Design the box for a glass lifter's switchgear. It stands upright, its back on a steel plate and its open side closed by a door. Positions are from the outside of the back, the operator's side wall and mid-height.

- Back: four M5 screws, 224 x 344 mm apart, also hold the 250 x 362 mm switchgear panel. Devices rise to 93 mm.
- Door: 300 x 400 mm, on a flat sealing frame 18 mm wide; its controls reach 13 mm into the box.
- Operator's wall: 63 mm gauges with 85 mm flanges, 77 mm above and 22 mm below the middle, each with three 2.9 mm tapping screws on a 75 mm circle, one of them at the top; a 22 mm button 96 mm below. All are 67 mm from the back.
- M16 glands, back x operator's wall. Top: 29 x 230, 64 x 180. Bottom: 34 x 100, 150, 200, 250; 74 x 150, 200, 250.
- Earth: an M6 stud, welded upright to the floor inside, 109 mm from the back and 70 mm from the operator's wall.
- Damp and dust; 40 a year.

Depth is the main size still open. Devices take 93 mm and the door's controls 13, so 106 mm is the least. I make it 132.5 mm, which leaves 26 mm for wires and lets the gauges' flanges sit fully on the side wall.

The box is one sheet of 1.5 mm DC01: a back of 300 x 400 mm with four walls folded up. One blank keeps every hole in a single laser program and leaves only the four corners to weld. The bends leave a hole about 4.5 mm square at the back end of each corner, which powder can't close and which would let damp and dust in. So each corner's weld runs on over the hole and fills it, with filler rod against a copper bar held inside. It is ground flush behind, because the back lies on the steel plate. At 40 a year a drawn shell would never repay its die. The separate sealing frame is welded to the open edge and stiffens it.

The openings follow their fittings: 64 mm for each gauge with three 2.3 mm pilot holes, 22.5 mm for the button, 16.4 mm for nine glands and 5.5 mm for the four fixing screws. Most cables enter from below, where water runs off.

Powder coating after welding seals the sheet against damp. The earth stud, which the model still lacks, is masked for it, so that the earth lug meets bare metal.

CAD program (build123d, mm):

```python
"""Cabinet. x runs away from the operator, y up, z toward the door, all from the middle of the back's outside; the operator's wall is at x = -150.

The constants give places in the whole lifter: there the back is at side_out, the operator's wall at cabinet_front and mid-height at cabinet_z.
"""

import math
from build123d import *

UP = (0, 0, 1)
CLEAR = {3: 3.4, 4: 4.5, 5: 5.5, 6: 6.6, 8: 9, 10: 11}


def polar(r, angle):
    return r * math.cos(math.radians(angle)), r * math.sin(math.radians(angle))


post_x = 100
post_w = 50
post_outer = post_x + post_w / 2
seat_t = 10
side_t = 6
side_in = post_outer + seat_t
side_out = side_in + side_t
cabinet_front, cabinet_w, cabinet_h, cabinet_z = 550, 300, 400, 408
cabinet_mid = cabinet_front - cabinet_w / 2
cabinet_t = 1.5
cabinet_deep = 132.5
cabinet_screws = [(u, v) for u in (-112, 112) for v in (-172, 172)]
gauge_x, gauge_zs, gauge_hole, gauge_screw_r, gauge_screw_angles = 208, {"grey": 485, "blue": 386}, 64, 37.5, (90, 210, 330)
button_z, button_hole = 312, 22.5  # 22 mm panel hole, IEC 60947-5-1
gland_hole = 16.4
top_glands = {"pendant": (170, 320), "mains": (205, 370)}
low_glands = {"motor": (175, 400), "pump": (175, 350), "valves": (175, 300), "switches": (215, 300), "alarm": (215, 350), "gauges": (215, 400), "reserves": (175, 450)}


def plan(corners, plane=Plane.XY):
    """A sketch through corners (x, y) or (x, y, radius)."""
    points, stations = [Vector(c[0], c[1]) for c in corners], []
    for k, (point, corner) in enumerate(zip(points, corners)):
        if len(corner) == 2:
            stations.append((point, None, point))
            continue
        a, b = (points[k - 1] - point).normalized(), (points[(k + 1) % len(points)] - point).normalized()
        half = math.acos(a.dot(b)) / 2
        leg = corner[2] / math.tan(half)
        stations.append((point + a * leg, point + (a + b).normalized() * corner[2] * (1 / math.sin(half) - 1), point + b * leg))
    with BuildSketch(plane) as sketch:
        if all(middle is None for _, middle, _ in stations):
            make_face(Wire.make_polygon(points).edges())
        else:
            with BuildLine():
                for (start, middle, end), following in zip(stations, stations[1:] + stations[:1]):
                    if middle is not None:
                        ThreePointArc(start, middle, end)
                    if (following[0] - end).length > 1e-6:
                        Line(end, following[0])
            make_face()
    return sketch.sketch


def rod(d, start, end, mode=Mode.ADD):
    """A round bar, or a round hole, between two points."""
    way = Vector(end) - Vector(start)
    with Locations(Plane(start, z_dir=way)):
        Cylinder(d / 2, way.length, align=(Align.CENTER, Align.CENTER, Align.MIN), mode=mode)


def slab(x, y, z, corner=0, mode=Mode.ADD):
    """A block over three ranges, its upright edges rounded."""
    corners = [(x[0], y[0]), (x[1], y[0]), (x[1], y[1]), (x[0], y[1])]
    extrude(plan([(*c, corner) if corner else c for c in corners], Plane.XY.offset(z[0])), z[1] - z[0], mode=mode)


def about(size, middle=0):
    return middle - size / 2, middle + size / 2


def pierce(d, places, z0, z1):
    for x, y in places:
        rod(d, (x, y, z0), (x, y, z1), Mode.SUBTRACT)


def tray(w, h, t, flanges):
    """Folds sheet: a base w x h outside, with flanges {angle of the side: height} bent up at a radius of t."""
    edge = lambda a, span: span / 2 - 2 * t * (a % 360 in flanges)
    slab((-edge(180, w), edge(0, w)), (-edge(270, h), edge(90, h)), (0, t))
    for angle, height in flanges.items():
        out, span = (w / 2, h) if angle % 180 == 0 else (h / 2, w)
        way = Vector(*polar(1, angle))
        along = way.cross(Vector(UP))
        near = [(angle + turn) % 360 in flanges for turn in (90, -90)]
        root = [span / 2 - 3 * t * n for n in near]
        wall = [span / 2 - (t + 0.2) * n for n in near]
        bend = [(out - 2 * t, 0), (out, 0, 2 * t), (out, 2 * t), (out - t, 2 * t), (out - t, t, t), (out - 2 * t, t)]
        extrude(plan(bend, Plane(-along * root[0], way, along)), sum(root))
        extrude(plan([(out - t, 2 * t), (out, 2 * t), (out, height), (out - t, height)], Plane(-along * wall[0], way, along)), sum(wall))
        if near[0]:
            corner = way * (out - 2 * t) - along * (span / 2 - 2 * t)
            slab(about(2 * t, corner.X), about(2 * t, corner.Y), (0, t), mode=Mode.SUBTRACT)


with BuildPart() as cabinet:
    # Drawn as folded: welding then closes the corners and fills the holes at their back ends
    tray(cabinet_w, cabinet_h, cabinet_t, dict.fromkeys((0, 90, 180, 270), cabinet_deep))
    pierce(CLEAR[5], cabinet_screws, 0, cabinet_t)
    front = [(gauge_hole, gauge_x, z) for z in gauge_zs.values()] + [(button_hole, gauge_x, button_z)]
    front += [(2.3, gauge_x + u, z + v) for z in gauge_zs.values() for u, v in (polar(gauge_screw_r, a) for a in gauge_screw_angles)]
    for d, x, z in front:
        rod(d, (-cabinet_w / 2, z - cabinet_z, x - side_out), (cabinet_t - cabinet_w / 2, z - cabinet_z, x - side_out), Mode.SUBTRACT)
    for side, glands in ((1, top_glands), (-1, low_glands)):
        for x, depth in glands.values():
            rod(gland_hole, (cabinet_mid - depth, side * cabinet_h / 2, x - side_out), (cabinet_mid - depth, side * (cabinet_h / 2 - cabinet_t), x - side_out), Mode.SUBTRACT)

result = cabinet.part
```
